A 5 kg display hangs on a steel channel between two upright tubes of a robot's frame. The channel is made narrower than the space so that it can be put in. The gap that is left on each side has to be filled before the bolts are tightened.

Requirements:
- Gap: nominally 2 mm on each side, different from frame to frame because the frame is welded.
- Bolts: M5, level, through tube and channel, two on each side and 70 mm apart in height.
- The tube's face is 20 mm wide. The channel's side covers it from about 15 mm below the lower bolt to 15 mm above the upper one, and reaches 3 mm past its rear edge.
- The filler goes in from above when the bolts are already through, and must not drop out before they are tight.
- It carries the bolt's full clamping force for years without settling.
- Four to a robot, 40 a year.

With the bolt already through, a closed washer can't be fitted. The shim is a plate with a 5.5 mm slot that is open at its lower edge, so it is pushed down over the bolt. It also has to stay there until the nut is tight. With a slot that reaches only 10 mm up to the bolt's centre, the same plate has its centre of gravity 9 mm above the bolt, so in a gap with any play it turns over and drops off. The slot is therefore deeper, and the bolt's centre sits 26 mm above the lower edge. The centre of gravity is then 7 mm below the bolt, and the shim hangs.

It is 20 mm wide, like the tube's face, and 36 mm long, with 10 mm of plate above the bolt's centre. That is no grip for the fingers: the channel's side covers the top of the lower shim, and of the upper one too, by about 5 mm. Each shim is slid in from behind, just above its bolt, and pushed down with a screwdriver's blade. The next bolt is 70 mm away, which leaves room for that.

Mild steel keeps its thickness under the clamped bolt, where plastic would creep and let it go slack. The nominal sheet is 2 mm. Since the outline is only laser cut, the same shape can be cut from other sheets, and the fitter picks the thickness that fills the gap.

The model, in OpenSCAD:

```openscad
// Display shim.
// Hooks over a bolt, and fills the gap that lets the display's bracket in between the uprights.

$fn = 96;

width = 20;
length = 36;
thickness = 2;
corner_radius = 3;
clearance = 5.5;  // M5

module rounded_rectangle(width, length, radius) {
    offset(r = radius)
        square([width - 2 * radius, length - 2 * radius], center = true);
}

module slot(length, diameter) {
    hull() {
        circle(d = diameter);
        translate([0, -length])
            circle(d = diameter);
    }
}

module display_shim() {
    linear_extrude(height = thickness)
        difference() {
            translate([0, (width - length) / 2])  // most of it lies below the bolt, so that it hangs
                rounded_rectangle(width, length, corner_radius);
            slot(length, clearance);
        }
}

display_shim();
```
